Inside a robot's elbow, four greased leads roll in a loop round a 64 mm shaft that turns ±150°, and a fixed guard must keep them off the screw heads at the shaft's rear flange. Taking that flange's seat as datum, the heads end at 16 mm, and a surrounding plastic drum offers a groove 110.2 mm across from 16.9 to 18.5 mm, entered past a 109 mm lip and closed in front by a 104 mm shoulder. The shaft is already in place with a 96 mm flange at one end and a 100 mm head at the other, so the guard has to go on from the side; 400 a year, greased and warm.

The guard is a flat ring that rubs on greased leads, so acetal suits it: slippery, and springy enough to be twisted. It is laser-cut from 1.5 mm sheet, which needs no tool and fits the 1.6 mm groove.

One radial slit solves two problems. The ring is twisted open there and wound onto the shaft like a key ring, since neither end of the shaft would pass its 66 mm bore. The slit then lets it shrink. To slip past the 109 mm lip the 110 mm ring must lose π × 1 = 3.1 mm of circumference, and bending so wide a ring stretches its rim by another 0.8 mm, which makes 3.9 mm. A slit of 3.5 mm would shut at about 109.1 mm, just too soon. The slit is therefore 4.5 mm wide: at the lip 0.6 mm of it is still open, so the ring snaps past, and the thinnest lead, at 5 mm, is too thick to slip through it.

The bore leaves 1 mm round the turning shaft, too little for a lead to slip through. In its groove the ring stands about 1 mm clear of the screw heads.

The part in OpenSCAD (millimetres):

```openscad
// Drum washer. z = 0 is its face toward the screw heads, 17 mm from the flange's seat.

$fn = 360;

WASHER_T = 1.5;
WASHER_D = 110;
WASHER_BORE = 66;
WASHER_SLIT = 4.5;  // passing the drum's 109 lip takes 3.9 of it; the thinnest lead is 5

linear_extrude(WASHER_T)
    difference() {
        circle(d = WASHER_D);
        circle(d = WASHER_BORE);
        translate([0, -WASHER_SLIT / 2])
            square([WASHER_D, WASHER_SLIT]);
    }
```
